We need a spring that presses the lower run of a toothed track belt down on to a concave tank wall, while the belt slides along it at 200 mm/s. Two lie side by side in each of two tracks, so 160 a year.

Datum: x = 0 at the spring's middle, z = 0 at the tips of the belt's teeth, which are nylon-faced. The track frame above offers:
- a nose 10 mm wide at x = 0, its underside at z = 10.1
- a flat underside at z = 17.5 near the ends, with M3 threads at x = ±95.5
- shoulders at x = ±99 that reach 4 mm down from that underside.

Across the belt there is a free band of 18.5 mm between its guide and its edge. In the tightest vessel the belt pushes up with about 190 N per spring, and each end may thrust outward with an estimated 365 N. The surroundings are wet at times.

The belt rubs on this spring all the time, so one material should both slide and flex. Acetal does both, and water doesn't corrode it. I cut a strip 14 × 4 mm and bend it hot over a form. The tightest bend has a radius of 20 mm at mid-thickness, which stretches the outside by 2/20 = 10 %, too much to bend cold.

The strip makes a wave. Its middle rests against the frame's nose, and two lobes at x = ±45 press on the belt. Their 70 mm radius lets the teeth ride on and off gently. From there the ends rise to lie flat under the frame.

The square-cut tips stand against the shoulders and take the thrust: 365 N / (14 × 4) = 6.5 MPa. The 3.4 mm holes at ±95.5 are for screws that only keep the spring in place. They should not carry that thrust: it would press the inner side of each hole against the thread of its M3 screw with 365 N / (3 × 4) = 30 MPa, nearly five times the pressure at the tips.

CAD program (build123d, mm):

```python
"""Belt spring. Formed hot over a form. Its origin is the middle of the hump."""

from math import cos, radians, sin
from build123d import *

CLEAR = {2: 2.4, 2.5: 2.9, 3: 3.4, 4: 4.5, 5: 5.5, 6: 6.6}
BELT_BACK = 2
TREAD = 3
TOOTH_H = 2.5
LEAF_T = 4
LEAF_W = 14
LOBE, LOBE_R, WAVE_ANGLE = 45, 70, 11
RISE_ANGLE, HEEL_R, LEAF_END = 28, 20, 99
LEAF_SCREW_X = 95.5
FRAME_Z = (25, 96)


def leaf_path():
    """The belt spring's middle line from its hump outward: (length, radius, turn) for each straight and bend."""
    wave, rise = radians(WAVE_ANGLE), radians(RISE_ANGLE)
    slope = (LOBE - 2 * LOBE_R * sin(wave)) / cos(wave)
    climb = FRAME_Z[0] - LEAF_T - (TREAD + BELT_BACK + TOOTH_H)
    flank = (climb - (LOBE_R + HEEL_R) * (1 - cos(rise))) / sin(rise)
    tab = LEAF_END - LOBE - (LOBE_R + HEEL_R) * sin(rise) - flank * cos(rise)
    return [(0, LOBE_R, -WAVE_ANGLE), (slope, LOBE_R, WAVE_ANGLE + RISE_ANGLE), (flank, HEEL_R, -RISE_ANGLE), (tab, 0, 0)]


with BuildPart() as part:
    with BuildLine(Plane.XZ) as middle:
        at, way = Vector(0, 0), Vector(1, 0)
        for length, radius, turn in leaf_path():
            if length:
                at = Line(at, at + way * length) @ 1
            if turn:
                bend = JernArc(at, way, radius, turn)
                at, way = bend @ 1, bend % 1
    with BuildSketch(Plane.YZ):
        Rectangle(LEAF_W, LEAF_T)
    sweep(path=middle.wire())
    mirror(about=Plane.YZ)
    with BuildSketch():
        with Locations((-LEAF_SCREW_X, 0), (LEAF_SCREW_X, 0)):
            Circle(CLEAR[3] / 2)
    extrude(amount=FRAME_Z[0], both=True, mode=Mode.SUBTRACT)

result = part.part
```
